The thumb of a prosthetic hand swings across the palm on this part, which turns on a 3 mm axle round a fixed drive housing 12.6 mm wide, or 12.8 mm over its bushes. The axle is 15 mm long, with a screw head 5 mm wide and 0.5 mm thick on each end. The part also has to hold the drive's gear sector, 5 mm wide, still on the axle by a notch 2.4 mm high that opens backward and has its floor 3.05 mm behind the axle. Swing runs from 17 to 112 degrees between platform and housing, with a firm stop at each end; the housing offers a flat 3.2 mm above the axle and toes 4.3 mm below it, with their rear edge 1.2 mm ahead of it. The thumb is bolted on by a foot 8.4 mm wide and 2.6 mm thick with two M2 threads. The foot's datum, in the middle of its thickness, lies 30.9 mm out from the axle, 8.8 mm along it and 1.5 mm up, with the threads 11.8 and 16.4 mm behind it, toward the axle. The foot stands on edge, twisted 12.5 degrees, and leans 17.5 degrees sideways. The thumb's pad, 56 mm ahead of that datum, takes 11 N. 200 a year.

Axle, sector, stops and thumb foot must all stay true to each other, so one piece of 7075 carries them. At 200 a year it is milled; the arm's two slanted faces are cut on an angle plate. The arm's root meets the back of the yoke in an upright corner of 72.5 degrees, and no cutter would reach into it if it were sharp. So this corner, and the one of 107.5 degrees on the arm's other side, have a radius of 1.55 mm, as the 3 mm cutter leaves elsewhere.

Two cheeks, 1.75 mm thick and 12.9 mm apart, straddle the housing with 0.15 mm a side, and its bushes with 0.05 mm. Behind the axle a shelf joins them. Its top meets the housing's flat at 17 degrees and its underside the toes at 112, so both stops are plain metal faces. A tongue 2.4 mm thick reaches from the shelf into the sector's notch.

The arm is 8.4 mm wide and 4 mm thick where the foot lies against it, with two 2.2 mm holes for the screws. At the rear hole 11 N x 72 mm = 0.8 N m bends a net section of 6.2 x 4 mm: about 48 MPa, far below what 7075 bears.

The part in build123d (millimetres):

```python
"""Thumb platform."""

import math
from build123d import *

SECTOR_W = 5
ROOT_BOTTOM = 3.2
TOE_X = 1.2
TOE_Z = -4.3
AXLE_D = 3
SIDE_PLAY = 0.05
CHEEK_BACK = -9
CHEEK_R = 3.1
THUMB_CHEEK_IN, THUMB_CHEEK_OUT = 6.45, 8.2
SEAT_D, SEAT_DEEP = 5.2, 0.7
WALL_X = -6.7
SHELF_X, TONGUE_HALF_W, TONGUE_HALF_T = -3.1, SECTOR_W / 2 + SIDE_PLAY, 1.2
FOOT_X = -19
FOOT_Z = 1.6
FOOT_HALF_T = 1.3
FOOT_HOLES = (-11.8, -16.4)
FOOT_TOP = FOOT_Z + FOOT_HALF_T
SWING_OPEN = 17
SWING_TRAVEL = 95
THUMB_REACH = 30.9
THUMB_AHEAD = 8.8
THUMB_RISE = 1.5
THUMB_LEAN = 17.5
THUMB_TWIST = 12.5
ARM_TOP = 5.3
ARM_HALF_W = 4.2
SWING_STOP_Z = (ROOT_BOTTOM - SHELF_X * math.sin(math.radians(SWING_OPEN))) / math.cos(math.radians(SWING_OPEN))  # the platform's shelf stops the spread thumb
MILL_R, SMALL_MILL_R = 1.55, 1.05  # inside corners left by the 3 and 2 mm cutters
CUT = Mode.SUBTRACT
SIDES = (1, -1)


def polar(r, degrees):
    return r * math.cos(math.radians(degrees)), r * math.sin(math.radians(degrees))


def outline(corners):
    """A polygon of (u, v) or (u, v, corner radius)."""
    points = [c[:2] for c in corners]
    clockwise = sum(a[0] * b[1] - a[1] * b[0] for a, b in zip(points, points[1:] + points[:1])) < 0
    with BuildSketch() as sketch:
        Polygon(*(points[::-1] if clockwise else points), align=None)
        for u, v, radius in (c for c in corners if len(c) > 2 and c[2]):
            fillet(sketch.vertices().sort_by_distance((u, v, 0))[0], radius)
    return sketch.sketch


def rect(u0, u1, v0, v1, radius=0):
    return outline([(u0, v0, radius), (u1, v0, radius), (u1, v1, radius), (u0, v1, radius)])


def hull(circles):
    """The outline drawn taut round circles (u, v, radius), which are listed anticlockwise."""
    pairs = list(zip(circles, circles[1:] + circles[:1]))
    normals = [math.degrees(math.atan2(b[1] - a[1], b[0] - a[0]) - math.acos((a[2] - b[2]) / math.dist(a[:2], b[:2]))) for a, b in pairs]
    with BuildSketch() as sketch:
        with BuildLine():
            for (a, b), normal, following in zip(pairs, normals, normals[1:] + normals[:1]):
                Line(*(Vector(c[:2]) + polar(c[2], normal) for c in (a, b)))
                if b[2]:
                    CenterArc(b[:2], b[2], normal, (following - normal) % 360)
        make_face()
    return sketch.sketch


def along_y(sketch, y0, y1, mode=Mode.ADD, at=Location()):
    """Extrudes a sketch drawn in x, z."""
    return extrude(at * (Plane.XZ.offset(-y0) * sketch), y1 - y0, dir=Plane(at).y_dir, mode=mode)


def along_z(sketch, z0, z1, mode=Mode.ADD, at=Location()):
    """Extrudes a sketch drawn in x, y."""
    return extrude(at * (Plane.XY.offset(z0) * sketch), z1 - z0, dir=Plane(at).z_dir, mode=mode)


def discs(d, *centres):
    with BuildSketch() as sketch:
        with Locations(*(centres or [(0, 0)])):
            Circle(d / 2)
    return sketch.sketch


ARM_ON_PLATFORM = Pos(-THUMB_REACH, -THUMB_AHEAD, THUMB_RISE) * Rot(0, 0, 180 + THUMB_LEAN) * Rot(90 - THUMB_TWIST, 0, 0)  # in the middle plane of the thumb's foot


def shelf_bottom(travel):
    """The height at which the housing's toes meet the shelf after travel."""
    sin, cos = math.sin(math.radians(travel)), math.cos(math.radians(travel))
    return max(TOE_Z * cos - TOE_X * sin, (SHELF_X * cos - TOE_X) / sin)


def yoke(cheek, inside, outside, travel, top=FOOT_TOP):
    """Two cheeks on the axle and their bridge; its shelf stops the swing at both ends, and its tongue anchors the sector."""
    under, channel = shelf_bottom(travel), rect(WALL_X, 0, -TONGUE_HALF_W, TONGUE_HALF_W, MILL_R)
    along_z(rect(CHEEK_BACK, SHELF_X, -inside, inside), -CHEEK_R, top)
    along_z(rect(WALL_X, 0, -inside, inside, MILL_R), -CHEEK_R, min(under, -TONGUE_HALF_T), CUT)
    along_z(channel, -CHEEK_R, -TONGUE_HALF_T, CUT)
    along_z(channel, TONGUE_HALF_T, top, CUT)
    for side in SIDES:
        along_z(rect(WALL_X, 0, side * TONGUE_HALF_W, side * inside, MILL_R), -CHEEK_R, under, CUT)
        along_z(hull([(x, side * (inside - SMALL_MILL_R), SMALL_MILL_R) for x in (SHELF_X, 0)]), -CHEEK_R, top, CUT)  # corner relief
        along_y(cheek, side * inside, side * outside)
        along_y(discs(SEAT_D), side * (outside - SEAT_DEEP), side * outside, CUT)
    along_y(discs(AXLE_D), -outside, outside, CUT)


arm, top = ARM_ON_PLATFORM, THUMB_RISE + ARM_HALF_W
upright = arm * Rot(THUMB_TWIST, 0, 0)
cheek = hull([(CHEEK_BACK, -CHEEK_R, 0), (0, 0, CHEEK_R), (SHELF_X, SWING_STOP_Z, 0), (CHEEK_BACK, SWING_STOP_Z, 0)])
with BuildPart() as platform:
    along_y(rect(-26, CHEEK_BACK - 0.3, 0, ARM_TOP + 1.3), -ARM_HALF_W, ARM_HALF_W, at=upright)
    along_z(rect(CHEEK_BACK, 0, -12, 12), -CHEEK_R, top, CUT)
    along_y(rect(FOOT_X - 0.3, 0, -4, FOOT_HALF_T), -8, 8, CUT, arm)  # seat of the thumb's foot
    along_y(rect(FOOT_X - 0.3, 0, ARM_TOP, 10), -8, 8, CUT, arm)
    along_z(discs(2.2, *[(x, 0) for x in FOOT_HOLES]), 0, ARM_TOP, CUT, arm)
    along_z(rect(CHEEK_BACK, WALL_X, -THUMB_CHEEK_OUT, THUMB_CHEEK_OUT), THUMB_RISE - ARM_HALF_W, top)  # as high as the arm; the yoke reaches further down
    fillet(platform.edges().filter_by(Axis.Z).group_by(Axis.X)[-2].sort_by(Axis.Y)[1:3], MILL_R)  # both corners between the arm's root and the yoke's back
    yoke(cheek, THUMB_CHEEK_IN, THUMB_CHEEK_OUT, SWING_OPEN + SWING_TRAVEL, SWING_STOP_Z)

result = platform.part
```
